The roof of an outdoor electrical kiosk is made of sheets laid side by side. This part keeps rain out of the joint between two of them.

- The sheets are 1.5 mm galvanised steel and butt together along a line that runs from eaves to eaves.
- Measured from the ridge, their upper face falls 70 mm over 1,450 mm to each eaves edge. The joint must be covered over its whole length.
- A rafter lies under the joint.
- On two of the three joints, two lifting lugs stand on this part, 700 mm either side of the ridge. Each lug's foot is 110 mm across the joint and 8 mm thick, centred on it.
- The roof weighs about 400 kg and hangs from four lugs.
- Rain, sun and frost; coated together with the roof.
- 600 a year.

The joint needs a watertight strip that also spreads a lug's pull, about 1 kN, into both roof sheets. I use the same 1.5 mm galvanised steel as the roof, so that it welds and coats like its neighbours.

One strip runs from eaves to eaves, because a second joint at the ridge would need a cap of its own. It is laser cut flat and creased once. The slopes are 70 in 1,450, so the crease turns it by only 5.5°.

The width is 120 mm. That laps each sheet by 60 mm and leaves 5 mm beyond each end of the 110 mm lug foot. Both long edges lie flat on the sheets and can be seam welded without a break. There are no holes, so nothing in the cap itself can leak. All three are alike, with or without lugs.

CAD program (OpenSCAD, mm):

```openscad
// Seam cap. Laps two roof sheets over their rafter, and is seam welded along both edges.
// The joint runs along y. z = 0 is not at the ridge: the cap's lower face is at z = 270 there, and at z = 200 at the eaves edges.

$fn = 96;

WIDTH = 2700;
OVERHANG = 100;
FASCIA = 200;
RISE = 70;
SKIN_T = 1.5;
ROOF_Y = WIDTH / 2 + OVERHANG;
PITCH = RISE / ROOF_Y;

LENGTH = 120;
SLOPE = atan(PITCH);
RADIUS = SKIN_T; // inside radius of the bend: one thickness
BEND_STEPS = 4;

// One face of the strip, off above the roof line; way is 1 from -y to +y, -1 back.
function face(off, way) =
    let (
        y = ROOF_Y + off * sin(SLOPE),
        z = FASCIA + off * cos(SLOPE),
        centre = [0, FASCIA + RISE - RADIUS / cos(SLOPE)]
    )
    concat(
        [[-way * y, z]],
        [for (i = [0 : BEND_STEPS])
            let (a = way * SLOPE * (2 * i / BEND_STEPS - 1))
            centre + (RADIUS + off) * [sin(a), cos(a)]],
        [[way * y, z]]
    );

// A bent strip. Its lower face follows the roof line; the metal lies above it.
module bent(t, length) {
    rotate([90, 0, 90])
        linear_extrude(height = length, center = true)
            polygon(concat(face(0, 1), face(t, -1)));
}

bent(SKIN_T, LENGTH);
```
